Air should enter a floor robot's suction nozzle only from the front, so something must close the gap to the floor behind it and at both sides while it slides over tiles, grout and 7 mm sills at 0.25 m/s, wet or dry. It is held in a step 3 wide and 1.3 high between the nozzle and a base plate 10 above the floor. With y counted ahead of the wheel axle, the step's open outer edge runs across at y -8.2, turns forward round 5 mm corners at 47 each side of the middle, and spreads to 54.6 each side at y 18.5. Yearly need: 60,000.

The seal has to bend at every sill and come back, so it is a blade of TPE, injection moulded in one U-shaped piece. The blade hangs 8.7 from the step and just reaches the floor. It is 1.5 thick at the root and thins to 0.9 at the tip, which keeps the bending near the floor light and also gives the mould its draft.

A flat head, 4.8 wide and 1.5 high, holds it. The step is only 1.3 high, so the head is squeezed by 0.2, which seals it and grips it along its whole length without glue. Most of the head points inward, into the step; 0.5 stands out beyond the blade.

The front stays open. The two wings follow the spreading step and gather dirt from a strip about 110 wide toward the nozzle.

The model, in CadQuery:

```python
"""Mouth lip. Wipes the floor behind and beside the mouth, so that all air comes in at the front; its head is pinched between mouth and chassis."""

import math
import cadquery as cq

BELLY_Z = 10
LIP_Y, LIP_HALF, LIP_END_Y, LIP_FLARE, LIP_T, LIP_HEAD = -9, 48, 18, 8, 1.5, 1.3  # its wings gather dirt toward the mouth


def polar(radius, angle, origin=(0, 0)):
    return origin[0] + radius * math.cos(math.radians(angle)), origin[1] + radius * math.sin(math.radians(angle))


def lip_side(grow, end_y):
    """The right half of the lip's middle line, moved outward by grow: start and middle of the bend, start and end of the wing."""
    r = 6
    centre = (LIP_HALF - r, LIP_Y + r)
    slope = LIP_FLARE / (LIP_END_Y + 3 - centre[1])
    normal = -math.degrees(math.atan(slope))
    bend = [polar(r + grow, angle, centre) for angle in (-90, (normal - 90) / 2, normal)]
    x, y = bend[-1]
    return bend + [(x + (end_y - y) * slope, end_y)]


def lip_outline(z, outward, inward, end_y=LIP_END_Y):
    """The band between two offsets of the lip's middle line."""
    outer, inner = lip_side(outward, end_y), lip_side(-inward, end_y)
    outer_left, inner_left = [[(-x, y) for x, y in side] for side in (outer, inner)]
    return (
        cq.Workplane("XY", origin=(0, 0, z))
        .moveTo(*outer_left[0])
        .lineTo(*outer[0])
        .threePointArc(outer[1], outer[2])
        .lineTo(*outer[3])
        .lineTo(*inner[3])
        .lineTo(*inner[2])
        .threePointArc(inner[1], inner[0])
        .lineTo(*inner_left[0])
        .threePointArc(inner_left[1], inner_left[2])
        .lineTo(*inner_left[3])
        .lineTo(*outer_left[3])
        .lineTo(*outer_left[2])
        .threePointArc(outer_left[1], outer_left[0])
        .close()
    )


head = lip_outline(BELLY_Z - LIP_HEAD, LIP_T / 2 + 0.5, LIP_T / 2 + 2.8, LIP_END_Y + 0.5).extrude(LIP_HEAD + 0.2)

# the blade's sides and ends lean in toward the floor
lean = (BELLY_Z - LIP_HEAD) * math.tan(math.radians(2))
root = lip_outline(BELLY_Z - LIP_HEAD, LIP_T / 2, LIP_T / 2)
tip = lip_outline(0, LIP_T / 2 - lean, LIP_T / 2 - lean, LIP_END_Y - lean)
blade = cq.Solid.makeLoft([root.val(), tip.val()], True)

result = head.union(cq.Workplane(obj=blade))
```
